To change cells in a school robot truck, a pupil takes off the side of the body from outside, with a screwdriver and nothing else. This part joins the side's rear end to the cab's back wall and stays on the wall.

Its datum is the vertical edge where the plane of the side's inner face meets the wall's front face.

- Wall, 1.6 mm thick: M3 holes 7 mm inboard, one 5 mm above and one 5 mm below the side's screw.
- Side, 3.2 mm thick in all: one M3 clearance hole, 12 mm ahead of the wall.
- Nothing loose may fall into the cab when the screw comes out.
- The part must not turn as the screw is driven.
- The side may be pressed or pulled here with 10 N.

Volume: 6,000 a year.

A captive thread answers the screwdriver-only demand. One leg, along the side, has a 4.22 mm hole for an M3 clinch nut pressed in from within, 12 mm from the corner.

The other leg is bolted to the wall through two 3.2 mm holes, 10 mm apart in height. The driving torque acts about the side's screw, square to these, and tips the leg against the wall. Two screws hold it there, and also keep the part from swinging when the side is pushed up or down, as it could on one. They set the width: 17 mm leaves 1.9 mm of steel outside each hole.

With 10 N on the side's screw the moment is 10 × 12 = 120 N mm. Across the two wall holes 10.6 mm of width remains, so 1 mm sheet sees 68 MPa. That suits soft DC01, which stamps and bends easily, and lets a clinch nut bite. The leg on the wall ends 4.5 mm past its holes, at 11.5 mm. For the clinch nut that would be 0.3 mm too little: an M3 nut needs 4.8 mm from the hole's centre to the edge, or the edge bulges and the nut grips less. So the leg along the side runs 5 mm past its hole, to 17 mm. Nickel plating follows.

The part in CadQuery (millimetres):

```python
"""Side bracket. The brief's datum edge is the y axis, with y = 0 level with the side's screw; x runs forward along the side, and z inboard along the wall."""

import cadquery as cq

HOLE = 3.2  # clears M3
SHEET_T = 1
BEND_RATIO = 0.5  # inner radius to thickness
BRACKET_END = 4.5  # last hole to the end of a leg
CLINCH_END = 5  # the same for a clinch nut's hole: M3 needs 4.8
BRACKET_R = 1
ANGLE_HOLES = (7, 12, 17)
SIDE_BRACKET_W, SIDE_BRACKET_ROWS = 17, (-5, 5)  # joins a side's rear end to the back wall
CLINCH_HOLE = 4.22
near_hole, mid_hole, far_hole = ANGLE_HOLES
width = SIDE_BRACKET_W
sheet = SHEET_T
foot_d = CLINCH_HOLE
foot_end = CLINCH_END
leg_rows = SIDE_BRACKET_ROWS

outer_r = (1 + BEND_RATIO) * sheet
foot_length = mid_hole + foot_end
leg_length = near_hole + BRACKET_END

strip = (
    cq.Workplane("XZ")
    .moveTo(outer_r, 0)
    .lineTo(foot_length, 0)
    .lineTo(foot_length, sheet)
    .lineTo(outer_r, sheet)
    .tangentArcPoint((sheet, outer_r), relative=False)
    .lineTo(sheet, leg_length)
    .lineTo(0, leg_length)
    .lineTo(0, outer_r)
    .tangentArcPoint((outer_r, 0), relative=False)
    .close()
    .extrude(width / 2, both=True)
    .edges("(|Z and >X) or (|X and >Z)")
    .fillet(BRACKET_R)
)

foot_holes = cq.Workplane("XY").center(mid_hole, 0).circle(foot_d / 2).extrude(sheet)
leg_holes = (
    cq.Workplane("YZ")
    .pushPoints([(y, near_hole) for y in leg_rows])
    .circle(HOLE / 2)
    .extrude(sheet)
)

result = strip.cut(foot_holes).cut(leg_holes)
```
